This part carries closed 1.5 ml microtubes by their rims in a water bath rack. It must take at least 55.

Each tube has a 10.8 mm body, a 13 mm rim and a cap of 20 x 13 mm over hinge and tab; full, it weighs 2.5 g. Tubes drop in from above.

Take the middle of the top face as datum. Flat upright end plates of 1 mm 304 stand with their inner faces at 126 mm each way; they are 112 mm wide, and your sides should be flush with theirs. A guide shelf lies 17 mm below, top face to top face, and will copy your hole pattern. Nothing of yours may touch it.

Someone may press a cap shut in place: 50 N on any tube, with at most 0.2 mm of permanent set. Expect standing water to 100 °C, detergent, ethanol and autoclaving at 121 °C. It must drain. The shop has a 13 mm spot-welding electrode and no budget for dedicated dies. Yearly need: 1,000.

Hinges point across, so rows are 22 mm apart and columns 19 mm. Five rows of 13 give 65 holes. At 11.5 mm they pass the body with 0.7 mm of play and stop the rim.

I turret punch 304 sheet, with one standard round tool for all the tube holes, and bend it on the brake. The push sets the thickness. Along the middle row 7.5 mm of every 19 mm is steel; if the load spreads over 110 mm, bending across the deck gives 132 MPa at 1.2 mm but 190 MPa at 1.0 mm, against a yield of about 210. I take 1.2 mm and would test it.

Long edges fold down 10 mm to stiffen the 252 mm span. They stop 1.5 mm short of the end plates, so the corners drain. End tabs, 103 mm wide, fold down 14 mm: enough for the electrode, centred 5 mm from the tab's edge, to clear the deck, and still 3 mm above the guide shelf. Slots 2 mm wide separate tabs from folds, and the tabs' lower corners are chamfered 5 mm.

The part in FreeCAD (millimetres):

```python
"""Shelf. The top shelf, on which the tubes hang by their rims."""

import math

import FreeCAD as App
import Part
from FreeCAD import Vector

LENGTH, WIDTH = 254, 112
SHEET = 1  # end plates and guide shelf; inside bend radii are one thickness
TOP_SHEET = 1.2
SPAN = 249  # length of the folds; they end 1.5 short of the end plates
SHELF_L = LENGTH - 2 * SHEET  # over the top shelf's tabs, which space the end plates
FOLD = 10
TAB, TAB_W = 14, 103  # weld tab, folded down at each end; a 13 electrode clears the deck
TAB_CHAMFER = 5  # keeps the tab's corners behind the folds
RELIEF = 2  # slot between tab and fold
HOLE_D = 11.5  # tube 1.5 hole: passes the body of 10.8, stops the rim of 13
COLUMNS, ROWS = 13, 5
PITCH_X, PITCH_Y = 19, 22


def channel(across, width, depth, sheet):
    """Section of a sheet with both edges folded down."""
    w, r = width / 2, 2 * sheet

    def at(u, z):
        return across * u + Vector(0, 0, z)

    def line(a, b):
        return Part.LineSegment(at(*a), at(*b)).toShape()

    def bend(side, radius):
        u, d = w - r, radius * math.sqrt(0.5)
        return Part.Arc(
            at(side * (u + radius), -r), at(side * (u + d), -r + d), at(side * u, -r + radius)
        ).toShape()

    edges = [
        line((-w, -depth), (-w, -r)),
        bend(-1, r),
        line((-w + r, 0), (w - r, 0)),
        bend(1, r),
        line((w, -r), (w, -depth)),
        line((w, -depth), (w - sheet, -depth)),
        line((w - sheet, -depth), (w - sheet, -r)),
        bend(1, sheet),
        line((w - r, -sheet), (-w + r, -sheet)),
        bend(-1, sheet),
        line((-w + sheet, -r), (-w + sheet, -depth)),
        line((-w + sheet, -depth), (-w, -depth)),
    ]
    return Part.Face(Part.Wire(edges))


length = SHELF_L
sheet = TOP_SHEET

folds = channel(Vector(0, 1, 0), WIDTH, FOLD, sheet)
folds = folds.translated(Vector(-SPAN / 2, 0, 0)).extrude(Vector(SPAN, 0, 0))
tabs = channel(Vector(1, 0, 0), length, TAB, sheet)
tabs = tabs.translated(Vector(0, -TAB_W / 2, 0)).extrude(Vector(0, TAB_W, 0))
corners = [e for e in tabs.Edges if e.CenterOfMass.z < -TAB + 0.01 and e.Length < 2 * sheet]
tabs = tabs.makeChamfer(TAB_CHAMFER, corners)

# Notches for the tabs, with a round-ended relief at each corner
bend_out = 2 * sheet
x0, x1 = length / 2 - bend_out, length / 2 + bend_out
y0, y1 = TAB_W / 2, TAB_W / 2 + RELIEF
ym = (y0 + y1) / 2
outline = Part.Wire([
    Part.Arc(Vector(x0, -y1, 0), Vector(x0 - RELIEF / 2, -ym, 0), Vector(x0, -y0, 0)).toShape(),
    Part.LineSegment(Vector(x0, -y0, 0), Vector(x0, y0, 0)).toShape(),
    Part.Arc(Vector(x0, y0, 0), Vector(x0 - RELIEF / 2, ym, 0), Vector(x0, y1, 0)).toShape(),
    Part.LineSegment(Vector(x0, y1, 0), Vector(x1, y1, 0)).toShape(),
    Part.LineSegment(Vector(x1, y1, 0), Vector(x1, -y1, 0)).toShape(),
    Part.LineSegment(Vector(x1, -y1, 0), Vector(x0, -y1, 0)).toShape(),
])
notch = Part.Face(outline).extrude(Vector(0, 0, -sheet))
notches = [notch, notch.rotated(Vector(0, 0, 0), Vector(0, 0, 1), 180)]

shelf = folds.cut(notches).fuse(tabs).removeSplitter()

holes = [
    Part.makeCylinder(
        HOLE_D / 2,
        3 * sheet,
        Vector((i - (COLUMNS - 1) / 2) * PITCH_X, (j - (ROWS - 1) / 2) * PITCH_Y, -2 * sheet),
    )
    for i in range(COLUMNS)
    for j in range(ROWS)
]
shelf = shelf.cut(holes)

result = shelf
Part.show(result)
```
